Four small gearboxes in a floor-cleaning robot start with this gear, so 400,000 are needed a year. It is pressed on a knurled 2 mm steel shaft that stands 10 mm out of the motor's face, the datum; the motor's boss takes up the first 1.7 mm. It drives an acetal gear of 36 teeth at a ratio of 3:1. That gear has module 0.5, a pressure angle of 20° and a profile shift of −0.3. Its axis is 12 mm from the shaft, and its teeth lie 3.8 to 6.8 mm from the motor's face. The motor turns at up to 7,000 rpm in both directions and gives 3 mN·m at its current limit. The press has no depth gauge.

A ratio of 3:1 to 36 teeth means 12 teeth, few enough to be undercut if cut to standard. A profile shift of +0.3 just removes the undercut, and the mating gear's −0.3 keeps the centre distance at 12 mm.

I mould it in nylon, which runs well against acetal. The load is small: 3 mN·m at a 3 mm pitch radius is 1 N.

The teeth are 4.4 mm long and lie 3 to 7.4 mm from the motor's face, so they cover the mating gear with at least 0.4 mm to spare at either end, even when that gear floats by 0.2 mm. The bore is 1.98 mm, tight on the knurl, with about 1.5 mm of nylon round it at the tooth roots.

Beyond the teeth, a closed cap, 1.2 mm thick, stops on the shaft's end. The bore's 7 mm depth therefore sets the position, and the press needs no gauge. The gate lies in the middle of the cap, away from the teeth.

The model, in build123d:

```python
"""Pinion. Its cap stops on the end of the motor's shaft. z = 0 is the bore's open end, 3 mm from the motor's face."""

import math
from build123d import *

def sin(a):
    return math.sin(math.radians(a))


def cos(a):
    return math.cos(math.radians(a))


def tan(a):
    return math.tan(math.radians(a))


def polar(r, a, x=0, y=0):
    return x + r * cos(a), y + r * sin(a)


ADD, CUT = Mode.ADD, Mode.SUBTRACT
ON_Z = (Align.CENTER, Align.CENTER, Align.MIN)
MIDDLE = [(0, 0)]
draft_least = 0.6
rib_t = 1.2
module, pressure_angle, shift, backlash = 0.5, 20, 0.3, 0.1
pinion_teeth = 12
pinion_face = 4.4
pin_d = 2
pin_tight = 0.02
pinion_z = 3
motor_shaft = 10


def boss(spots, z0, z1, d, mode=ADD, angle=draft_least):
    """Round bosses, pins or cored holes from z0 to z1, d across at z1."""
    radii = (d / 2 + abs(z1 - z0) * tan(angle), d / 2)
    with Locations(*[(s[0], s[1], min(z0, z1)) for s in spots]):
        if angle:
            Cone(*(radii if z1 > z0 else radii[::-1]), abs(z1 - z0), align=ON_Z, mode=mode)
        else:
            Cylinder(d / 2, abs(z1 - z0), align=ON_Z, mode=mode)


def hole(spots, z0, z1, d, lead=0, mode=CUT):
    """Straight holes, with a lead-in at z0."""
    boss(spots, z0, z1, d, mode, 0)
    if lead:
        boss(spots, z0, z0 + math.copysign(lead + 0.1, z1 - z0), d - 0.2, mode, 45)


def gear_outline(teeth, moved, phase=0):
    """Involute teeth with the profile shift moved; one tooth stands phase pitches off +x."""
    pitch_r = module * teeth / 2
    base, tip, root = pitch_r * cos(pressure_angle), pitch_r + module * (1 + moved), pitch_r - module * (1.25 - moved)
    involute = lambda r: math.degrees(math.tan(math.acos(base / r)) - math.acos(base / r))
    half = lambda r: math.degrees((module * (math.pi / 2 + 2 * moved * tan(pressure_angle)) - backlash / 2) / (2 * pitch_r)) + involute(pitch_r) - involute(r)
    flank, edges = (base, base + 0.4 * (tip - base), tip), []
    for k in range(teeth):
        a, step = (k + phase) * 360 / teeth, 360 / teeth
        up, down = [polar(r, a - half(r)) for r in flank], [polar(r, a + half(r)) for r in flank[::-1]]
        gap = [polar(root, a + half(base)), polar(root, a + step - half(base))]
        edges += [Edge.make_three_point_arc(*up), Edge.make_line(up[2], down[0]), Edge.make_three_point_arc(*down),
                  Edge.make_line(down[2], gap[0]), Edge.make_line(*gap), Edge.make_line(gap[1], polar(base, a + step - half(base)))]
    return Face(Wire(edges))


floor = motor_shaft - pinion_z
with BuildPart() as pinion:
    extrude(gear_outline(pinion_teeth, shift), pinion_face)
    boss(MIDDLE, pinion_face, floor + rib_t, 4.4)
    hole(MIDDLE, 0, floor, pin_d - pin_tight, 0.3)

result = pinion.part
```
